Datum: the wheel's own pin, along y, with y = 0 where the worm's axis passes; mm.

- Job: takes the drive from a worm and passes it to a larger gear, 2.25:1, in a palm-sized toy.
- Pin: 1.2 across, fixed.
- Worm: PA6, one start, module 0.4, 20°, lead angle 4.8°, axis 6.4 away; 20:1 wanted.
- Driven gear: PA6, 18 teeth, module 0.5, 25°, profile shift -0.3, axis 6.4 away, teeth from y = 0.95 to 2.75.
- Case faces: y = -1.4 and 3.2.
- Last gear of the train: axis 7.2 away, 10.7 across, teeth from y = 3.35. It must not be touched.
- 600 rpm; up to 10 N·mm when a leg is forced.
- 100,000 a year, greased for life.

Both mates are PA6, so I choose acetal; unlike plastics wear each other less. Wheel and pinion are one moulding, drawn along the pin.

The wheel has 20 teeth and a face 1.7 mm wide. The teeth are straight so that they leave the mould without turning. The worm's lead shifts by only 0.14 mm across that face, which backlash and the worm's curvature take up.

The pinion has 8 teeth, moved outward by 0.3 module so that their roots stay thick. 0.8 mm of wall is left over the 1.35 mm bore. A force of 10/2 = 5 N on its teeth is light.

The last gear's teeth reach into the pinion's circle just behind it. The pinion's teeth therefore stop at y = 2.8, 0.55 short of them, and a plain 2.9 mm nose goes on to the case face. With a short hub in front, the gear floats 0.1 mm at each end.

The part in build123d (millimetres):

```python
"""Worm wheel."""

import math
from build123d import *

def tan(angle):
    return math.tan(math.radians(angle))


def polar(radius, angle):
    return radius * math.cos(math.radians(angle)), radius * math.sin(math.radians(angle))


END_PLAY = 0.1  # of each running gear, a side
WORM_FORM, SPUR_FORM = (0.4, 20), (0.5, 25)  # module and pressure angle
PINION_TEETH = 8
WHEEL_TEETH = 20
SHIFT, PINION_ADDENDUM = 0.3, 0.8
PINION_DEDENDUM = 1.35
WHEEL_DEDENDUM = 1.4
PINION_THIN = 0.07
WHEEL_THIN = 0.04
WHEEL_Y, WHEEL_END_Y = (-1, 0.7), 3.1
WHEEL_NOSE_D, WHEEL_NOSE_L = 2.9, 0.3  # a plain end on the wheel's pinion keeps its teeth off those of the output gear, which pass behind them
GEAR_HUB_D = 3.4
GEAR_BORE = 1.35
CASE_FRONT_Y = -1.4


class Round(BasePartObject):
    """A boss, pin or hole along y: d across at y0, and narrower by its draft at y1."""

    def __init__(self, d, y0, y1, draft=0.0, mode=Mode.ADD):
        plane, length = Plane((0, y0, 0), x_dir=(1, 0, 0), z_dir=(0, y1 - y0, 0)), abs(y1 - y0)
        solid = Solid.make_cone(d / 2, d / 2 - length * tan(draft), length, plane) if draft else Solid.make_cylinder(d / 2, length, plane)
        super().__init__(part=solid, mode=mode)


def across(y):
    """The plane for a sketch in (x, z); a positive extrusion runs toward -y."""
    return Plane.XZ.offset(-y)


def teeth(y, form, count, shift, addendum, dedendum, thin):
    """The section of an involute gear with round roots, with a tooth on +x."""
    module, pressure_angle = form
    pitch = module * count / 2
    base, tip, root = pitch * math.cos(math.radians(pressure_angle)), pitch + module * (addendum + shift), pitch - module * (dedendum - shift)
    thickness = module * (math.pi / 2 + 2 * shift * tan(pressure_angle)) - thin

    def involute(r):
        return math.tan(angle := math.acos(min(base / r, 1))) - angle

    def flank(r, tooth, side):
        return polar(r, 360 * tooth / count + side * math.degrees(thickness / (2 * pitch) + involute(pitch) - involute(r)))

    radii = (base, base + 0.4 * (tip - base), tip)
    with BuildSketch(across(y)) as section:
        with BuildLine():
            for k in range(count):
                for side in (-1, 1):
                    ThreePointArc(*[flank(r, k, side) for r in radii])
                ThreePointArc(flank(tip, k, -1), polar(tip, 360 * k / count), flank(tip, k, 1))
                ThreePointArc(flank(base, k, 1), polar(root, 360 * (k + 0.5) / count), flank(base, k + 1, -1))
        make_face()
    return section.sketch


def pinion(y):
    return teeth(y, SPUR_FORM, PINION_TEETH, SHIFT, PINION_ADDENDUM, PINION_DEDENDUM, PINION_THIN)


GEAR_START_Y = CASE_FRONT_Y + END_PLAY

teeth_end = WHEEL_END_Y - WHEEL_NOSE_L
with BuildPart() as wheel:
    extrude(teeth(WHEEL_Y[1], WORM_FORM, WHEEL_TEETH, 0, 1, WHEEL_DEDENDUM, WHEEL_THIN), amount=WHEEL_Y[1] - WHEEL_Y[0], dir=(0, -1, 0))
    extrude(pinion(teeth_end), amount=teeth_end - WHEEL_Y[1], dir=(0, -1, 0))
    Round(WHEEL_NOSE_D, teeth_end, WHEEL_END_Y)
    Round(GEAR_HUB_D, WHEEL_Y[0], GEAR_START_Y)
    Round(GEAR_BORE, WHEEL_END_Y, GEAR_START_Y, mode=Mode.SUBTRACT)

result = wheel.part
```
